We need 60,000 front covers a year for a cabinet filter fan. The cover sheds splashes, passes 15 m³/h and folds down by hand for mat changes. Datum: centre of the housing flange's rear face, y up, z inward; mm.

- Flange: 105.9 square, corners chamfered 2.3, z = -2.2 to 0. Tray mouth 87.6 wide, 85.1 high (88.6 within x = ±26), floor at z = 16.
- Hinge: knuckles 12 wide at x = ±39, radius 3 about y = -52.8, z = 0.5, flat backs at z = -1.4. Behind each, the flange's edge is cut back to y = -52, 13 wide, as room for a hook. The tray edge at y = -44.3, z = -2.2 can carry the foot.
- Catch rails: x = ±42.05, y = 39.2, with a 0.25 bead just before z = 13.
- Stay rails: x = ±42.85, y = -31.7, with a 0.25 bead just before z = -0.15, to stop the cover at 35°.
- Mat: press its front to z = 4.
- Badge: 30 x 9.4 x 1.2 at y = 47.9, two Ø2 pegs 18 apart, heads Ø3.8.

Opening pull 20 N at most; hand push 50 N; UL 94 V-0.

Slats, hinge and catches come out of one injection mould in PC-ABS V0, which is springy enough for the ears.

Ten slats slope down and outward, rising 7 mm at 8.4 mm pitch. Their noses leave 0.7 mm clear along the pull, so the mould halves shut between them. A middle rib ties them against a push. Two gutters drain through the bottom rim.

Hooks go behind the knuckles, and two runners with concave undersides ride on the tray's edge, so the cover turns without a pin. The upper ears press 0.25 mm on their rails and bend 0.5 mm over the beads. At 1.37 mm thick and 9 mm long, that is 1.5 x 1.37 x 0.5 / 9² = 1.3% strain. The lower ears carry 3 mm pins that ride onto the stay rails and meet the beads at 35°.

A raised grip with a finger ledge holds the badge in a recess 1.2 mm deep. Counterbores behind it hide the peg heads from the flange.

The part in build123d (millimetres):

```python
"""Louvre cover."""

from build123d import *

DRAFT, FINE_DRAFT, PLAY = 1, 0.6, 0.25
FACE, FACE_CHAMFER, FRONT, RIM = 109, 3.2, -4, 1.3
BAND_RISE, BAND_X, BAND_R = 0.3, 44.1, 365
FLUTES, FLUTE_PITCH, FLUTE_R, FLUTE_DEPTH, FLUTE_Y = 41, 2, 1.2, 0.2, 1.5
WINDOW_X, WINDOW_Y, WINDOW_R = 42.2, 41.8, 335
SLATS, SLAT_PITCH, SLAT_RISE, SLAT_BACK, NOSE_R, NOSE_Z, CREST_Z = 10, 8.4, 7, 4, 0.7, -3.1, 3
SLAT_Y = [(k - (SLATS - 1) / 2) * SLAT_PITCH for k in range(-1, SLATS)]  # the first rises from the bottom sill
SILL_Y, SILL = 42.3, 1.2
CHEEK, CHEEK_Y, CHEEK_BACK = 1.35, (-25, 31), 6  # deeper, so that they press on the mat's edges
NOTCH_Y, NOTCH_W, DRAIN_W = 26, 4, 54
GATE_W, GATE_ROOM = 12, 0.55
GUTTER_X = 15
GUTTER_W = 16
GUTTER_DEPTH = 0.7
GRIP_FRONT, GRIP_FOOT, GRIP_HEAD, GRIP_TOP = -5.5, 37, 34, 54.2
LEDGE_W, LEDGE_Y, LEDGE_SLIT = 20, 40.7, 1.2
BADGE_W, BADGE_H, BADGE_T, BADGE_Y = 30, 9.4, 1.2, 47.9
PEG_L = 1.1
PEG_PITCH = 18
PEG_HOLE = 2.2
HEAD_D = 3.8
FLANGE, FLANGE_T, FLANGE_CHAMFER = FACE - 2 * (RIM + PLAY), 2.2, 2.3
TRAY_H = 91.6
WALL = 1.5
FLOOR = 16
GASKET = 101
GASKET_W = 3
PIVOT = Vector(-52.8, 0.5)
KNUCKLE_X, KNUCKLE_W, KNUCKLE_R, KNUCKLE_BACK, HINGE_PLAY = 39, 12, 3, -1.4, 0.2
KNUCKLE_FRONT, KNUCKLE_Y = PIVOT.Y - KNUCKLE_R, -(GASKET + GASKET_W) / 2
TRAY_EDGE = Vector(WALL - TRAY_H / 2, -FLANGE_T)
RUNNER_X, RUNNER_W = 24.2, 1.2
EAR_TIP = 15.6
PAD_H = FLANGE_T + 0.1
EAR_Y, EAR_W = 34.5, 3
BARB_X = 42.3
BARB_Y = 39.2
BARB_Z = 13
BARB_W = 2.6
BARB_H = 1.8
STAY_Y = (-41, -28)
PIN = Vector(-35, 14)
PIN_D = 3
PIN_X = 43.45


def both_sides(shape):
    return [shape, shape.mirror(Plane.YZ)]


def octagon(size, corner):
    with BuildSketch() as outline:
        Rectangle(size, size)
        chamfer(outline.vertices(), corner)
    return outline.sketch


def barrel(half_width, radius, height):
    """An outline with straight top and bottom and bulging sides."""
    with BuildSketch() as outline:
        Rectangle(2 * FACE, height)
        for side in (1, -1):
            with Locations(Location((side * (half_width - radius), 0), 90)):
                Circle(radius, mode=Mode.INTERSECT)
    return outline.sketch


def cheek_profile():
    """The collar from the side: a stay below, and a catch ear above, whose top falls away to swing into the tray."""
    heel, toe = (PIN + Vector(EAR_TIP - PIN.Y, 0).rotate(Axis.Z, a) for a in (160, 25))
    with BuildSketch() as profile:
        with BuildLine():
            Polyline(toe, (STAY_Y[1], SLAT_BACK), (CHEEK_Y[0] - 1, SLAT_BACK), (CHEEK_Y[0], CHEEK_BACK), (CHEEK_Y[1], CHEEK_BACK),
                     (CHEEK_Y[1] + 1, SLAT_BACK), (EAR_Y, SLAT_BACK), (BARB_Y - EAR_W / 2, EAR_TIP), (BARB_Y + EAR_W / 2, EAR_TIP),
                     (SILL_Y - 0.1, SLAT_BACK), (SILL_Y, -FLANGE_T), (SILL_Y, FRONT),
                     (-SILL_Y, FRONT), (-SILL_Y, -FLANGE_T), (0.1 - SILL_Y, SLAT_BACK), (STAY_Y[0], SLAT_BACK), heel)
            ThreePointArc(heel, (PIN.X, EAR_TIP), toe)
        make_face()
    return profile.sketch


def before_slats():
    """What lies before a saw-tooth that runs up each slat and out to the next one's nose."""
    tooth = [(-1.5 * NOSE_R, NOSE_Z), (0, NOSE_Z), (SLAT_RISE / 2 - 0.5, 0.6),
             (SLAT_RISE - 0.5, CREST_Z + 0.4), (SLAT_RISE, CREST_Z)]
    teeth = [(nose + y, z) for nose in SLAT_Y for y, z in tooth]
    with BuildPart() as room:
        with BuildSketch(Plane.YZ):
            Polygon(*teeth, (teeth[-1][0], -FACE), (teeth[0][0], -FACE), align=None)
        extrude(amount=FACE, both=True)
    return room.part


def slat_bank():
    """Curved slats between two sills, on a middle rib."""
    foot, lip = (-NOSE_R, NOSE_Z), Vector(NOSE_R, 0).rotate(Axis.Z, -30) + (0, NOSE_Z)
    with BuildSketch() as slat:
        with BuildLine():
            ThreePointArc(foot, (0, NOSE_Z - NOSE_R), lip)
            SagittaArc(lip, (SLAT_RISE, CREST_Z), 0.55)
            Polyline((SLAT_RISE, CREST_Z), (SLAT_RISE - 0.1, SLAT_BACK), (SLAT_RISE - 1, SLAT_BACK))
            SagittaArc((SLAT_RISE - 1, SLAT_BACK), foot, -0.8)
        make_face()
    with BuildPart() as bank:
        with BuildSketch(Plane.XZ):
            Polygon((-0.5, SLAT_BACK), (-0.6, NOSE_Z), (0.6, NOSE_Z), (0.5, SLAT_BACK), align=None)
        extrude(amount=WINDOW_Y, both=True)
        add(before_slats(), mode=Mode.SUBTRACT)
        with BuildSketch(Plane.YZ):
            Polygon((WINDOW_Y, NOSE_Z), (SILL_Y + 1, NOSE_Z), (SILL_Y + 1, SLAT_BACK),
                    (SILL_Y - SILL + 0.1, SLAT_BACK), (SILL_Y - SILL, -FLANGE_T), align=None)
            mirror(about=Plane.YZ)
            with Locations([(y, 0) for y in SLAT_Y]):
                add(slat.sketch)
        extrude(amount=FACE / 2, both=True)
        extrude(barrel(WINDOW_X + CHEEK / 2, WINDOW_R, FACE), amount=FLOOR, both=True, mode=Mode.INTERSECT)
    return bank.part


def louvre():
    """The slats between the collar's two cheeks, which are drafted both ways from the saw-tooth."""
    with BuildPart() as mouths:
        with BuildSketch(Plane.XY.offset(-FLANGE_T)):
            add(barrel(WINDOW_X, WINDOW_R, FACE))
        extrude(amount=FLOOR, taper=FINE_DRAFT)
        add(before_slats(), mode=Mode.INTERSECT)
    with BuildPart() as collar:
        with BuildSketch(Plane.XY.offset(-FLANGE_T)):
            add(barrel(WINDOW_X + CHEEK, WINDOW_R + CHEEK, TRAY_H))
            add(barrel(WINDOW_X - 0.15, WINDOW_R, FACE), mode=Mode.SUBTRACT)
        extrude(amount=FLOOR + FLANGE_T, taper=FINE_DRAFT)
        add(mouths.part, mode=Mode.SUBTRACT)
        add(slat_bank())
        extrude(Plane.YZ * cheek_profile(), amount=FACE / 2, both=True, mode=Mode.INTERSECT)
    return collar.part


def cover_blank():
    with BuildPart() as blank:
        with BuildSketch(-Plane.XY):
            add(octagon(FACE, FACE_CHAMFER))
        extrude(amount=BAND_RISE - FRONT, taper=DRAFT)
    return blank.part


with BuildPart() as cover:
    # Face, sunk between two fluted side bands
    add(cover_blank())
    with BuildSketch(Plane.XY.offset(FRONT)):
        add(barrel(BAND_X, BAND_R, FACE + 1))
    extrude(amount=-BAND_RISE, mode=Mode.SUBTRACT)
    with BuildSketch(Plane.YZ):
        with Locations((FLUTE_Y, FRONT - BAND_RISE + FLUTE_DEPTH - FLUTE_R)):
            with GridLocations(FLUTE_PITCH, 0, FLUTES, 1):
                Circle(FLUTE_R)
    extrude(amount=FACE, both=True, mode=Mode.SUBTRACT)
    # Rim round the flange, with two lever notches and the drain
    with BuildSketch(-Plane.XY):
        add(octagon(FACE - 2 * RIM, FLANGE_CHAMFER + 0.1))
    extrude(amount=FLANGE_T, taper=DRAFT, mode=Mode.SUBTRACT)
    with BuildSketch():
        with Locations((0, NOTCH_Y)):
            Rectangle(FACE, NOTCH_W)
        with Locations((0, -FACE / 2)):
            Rectangle(DRAIN_W, 4 * RIM)
    extrude(amount=-FLANGE_T, mode=Mode.SUBTRACT)
    # The top rim is relieved over the vestige of the housing's gate
    with BuildSketch():
        with Locations((0, FLANGE / 2)):
            Rectangle(GATE_W + 2, 2 * GATE_ROOM)
    extrude(amount=-FLANGE_T, taper=DRAFT, mode=Mode.SUBTRACT)
    # Windows in the bottom rim for the knuckles, and a hook behind each
    with Locations((0, KNUCKLE_Y - HINGE_PLAY)), GridLocations(2 * KNUCKLE_X, 0, 2, 1):
        with Locations((0, 1, KNUCKLE_FRONT)):
            Box(KNUCKLE_W + 4 * PLAY, 3 * RIM, KNUCKLE_BACK + HINGE_PLAY - KNUCKLE_FRONT,
                align=(Align.CENTER, Align.MAX, Align.MIN), mode=Mode.SUBTRACT)
        Box(KNUCKLE_W, RIM, -KNUCKLE_BACK - HINGE_PLAY, align=(Align.CENTER, Align.MAX, Align.MAX))
    # Two gutters lead water from the tray's floor out through the drain
    with BuildSketch(Plane((0, -SILL_Y - 0.5, -FLANGE_T))):
        with GridLocations(2 * GUTTER_X, 0, 2, 1):
            Rectangle(GUTTER_W, FACE / 2 - SILL_Y, align=(Align.CENTER, Align.MAX))
    extrude(amount=-GUTTER_DEPTH, mode=Mode.SUBTRACT)
    # Raised grip with the badge's seat
    with BuildSketch(Plane((0, WINDOW_Y, FRONT), x_dir=(-1, 0, 0), z_dir=(0, 0, -1))):
        high = GRIP_TOP - WINDOW_Y
        Polygon((-GRIP_FOOT / 2, 0), (GRIP_FOOT / 2, 0), (GRIP_HEAD / 2, high), (-GRIP_HEAD / 2, high), align=None)
    extrude(amount=FRONT - GRIP_FRONT, taper=15)
    with Locations((0, BADGE_Y, GRIP_FRONT)):
        Box(BADGE_W + 4 * PLAY, BADGE_H + 2 * PLAY, 2 * BADGE_T, mode=Mode.SUBTRACT)
    with Locations((0, BADGE_Y, -FLANGE_T)), GridLocations(PEG_PITCH, 0, 2, 1):
        CounterBoreHole(PEG_HOLE / 2, HEAD_D / 2 + 2 * PLAY, -FLANGE_T - GRIP_FRONT - BADGE_T - PEG_L)
    # Window and louvre
    extrude(barrel(WINDOW_X, WINDOW_R, 2 * WINDOW_Y), amount=FRONT, mode=Mode.SUBTRACT)
    add(louvre())
    # Finger ledge beneath the grip, slit free of the top slat
    with BuildSketch(Plane((0, LEDGE_Y - LEDGE_SLIT, -FLANGE_T))):
        Rectangle(LEDGE_W + 2 * LEDGE_SLIT, 5, align=(Align.CENTER, Align.MIN))
    extrude(amount=SLAT_BACK + FLANGE_T, taper=-FINE_DRAFT, mode=Mode.SUBTRACT)
    with BuildSketch(Plane((0, LEDGE_Y, -FLANGE_T))) as ledge:
        Rectangle(LEDGE_W, SILL_Y - LEDGE_Y, align=(Align.CENTER, Align.MIN))
    extrude(amount=SLAT_BACK + FLANGE_T, taper=DRAFT)
    extrude(ledge.sketch, amount=-1.5)
    # Runners under the sill, hollow about the pivot
    with BuildSketch(Plane.YZ.offset(RUNNER_X), Plane.YZ.offset(-RUNNER_X)):
        with Locations((TRAY_EDGE.X + HINGE_PLAY, -FLANGE_T)):
            Rectangle(2 * SILL, FLANGE_T + SLAT_BACK, align=Align.MIN)
        with Locations(PIVOT):
            Circle((TRAY_EDGE - PIVOT).length + HINGE_PLAY / 2, mode=Mode.SUBTRACT)
    extrude(amount=RUNNER_W / 2, both=True)
    # Stay pins and catch barbs, each with a pad before it that fills its undercut inside the rim
    with BuildSketch(Plane.YZ.offset(PIN_X)):
        with Locations(PIN):
            Circle(PIN_D / 2)
        with Locations((PIN.X, -FLANGE_T)):
            Rectangle(PIN_D, PAD_H, align=(Align.CENTER, Align.MIN))
    add(both_sides(extrude(amount=-2.4, mode=Mode.PRIVATE)))
    with BuildSketch(Plane.XZ.offset(-BARB_Y)):
        with Locations((BARB_X, BARB_Z)):
            Polygon((-BARB_H, -BARB_H), (0, 0), (0, 0.4), (-1, EAR_TIP - BARB_Z), (-BARB_H, EAR_TIP - BARB_Z), align=None)
        with Locations((BARB_X, -FLANGE_T)):
            Rectangle(BARB_H, PAD_H, align=(Align.MAX, Align.MIN))
    add(both_sides(extrude(amount=BARB_W / 2, both=True, mode=Mode.PRIVATE)))

result = cover.part
```
